Under the bowed end of a table top, a glued-on piece has to thicken the edge and carry its bevel on downwards. Distances are from the straight edge opposite the bow. The top is 700 mm long there and 800 mm wide, with an end radius of 1,432 mm. Its bevel rises at 30° and meets the underside 17.3 mm inside the outline. Strips along both sides stop 580 mm out and hang 15 mm below the underside; the new piece must meet them without a step. The top's underside can be recessed by up to 3 mm to locate it. Shut, the table's frame ends 128 mm short of the side strips' ends. People pull the top by this end and lean on it with 400 N. It is painted with the top; 3,000 a year.

A narrow curved band would need shaped joints at both corners. A solid piece with one straight inner edge at 580 mm butts square against the side strips, and there is free room for it, so that is what I use.

It is routed from MDF, 18 mm thick: 15 mm to match the side strips and 3 mm let into the top, which fixes its place for gluing. Its curved edge starts 17.3 mm inside the outline and follows the same 30° bevel, so that the lowest edge lies 43.3 mm in. The corners have an 8 mm radius before bevelling.

At its middle the piece is about 103 mm deep from front to back. That gives a wide glue face and stiffens the end where people lean. It is glued on bare and sprayed with the top, which hides the seam.

CAD program (CadQuery, mm):

```python
"""End strip."""

from math import radians, sqrt, tan
import cadquery as cq

HALF_L = 700
TOP_W = 800
BOW = 57
TOP_CORNER_R = 8
LEAF_T = 22
GLASS_T = 4
BED_T = 0.5  # the adhesive bed under the glass
TOP_T = LEAF_T - GLASS_T - BED_T  # faced down from 18, so that glass and leaf lie flush
BEVEL_H, BEVEL_ANGLE, STRIP_DROP = 10, 30, 15  # the bevel runs on across strips glued under the edge
SIDE_STRIP_L = 580
GROOVE_H = 3
BOW_R = ((TOP_W / 2) ** 2 + BOW**2) / (2 * BOW)


def bevel_inset(z):
    return (BEVEL_H - z) / tan(radians(BEVEL_ANGLE))


def inside_bevel():
    """All that the bevel leaves of a half: a cone at the bowed end, planes at the sides."""
    low, high = bevel_inset(-STRIP_DROP), bevel_inset(TOP_T)
    cone = (
        cq.Workplane("XZ", origin=(HALF_L - BOW_R, 0, 0))
        .polyline([(0, -STRIP_DROP), (low - BOW_R, -STRIP_DROP), (high - BOW_R, TOP_T), (0, TOP_T)])
        .close()
        .revolve(360, (0, 0, 0), (0, 1, 0))
    )
    return (
        cq.Workplane("YZ")
        .polyline([(low - TOP_W / 2, -STRIP_DROP), (TOP_W / 2 - low, -STRIP_DROP), (TOP_W / 2 - high, TOP_T), (high - TOP_W / 2, TOP_T)])
        .close()
        .extrude(2 * HALF_L)
        .intersect(cone)
    )


inset = bevel_inset(0)
half_w = TOP_W / 2 - inset
corner_x = HALF_L - BOW_R + sqrt((BOW_R - inset) ** 2 - half_w**2)

strip = (
    cq.Workplane("XY", origin=(0, 0, -STRIP_DROP))
    .moveTo(SIDE_STRIP_L, -half_w)
    .lineTo(corner_x, -half_w)
    .threePointArc((HALF_L - inset, 0), (corner_x, half_w))
    .lineTo(SIDE_STRIP_L, half_w)
    .close()
    .extrude(STRIP_DROP + GROOVE_H)
    .edges("|Z")
    .edges(">X")
    .fillet(TOP_CORNER_R)
    .intersect(inside_bevel())
)

result = strip
```
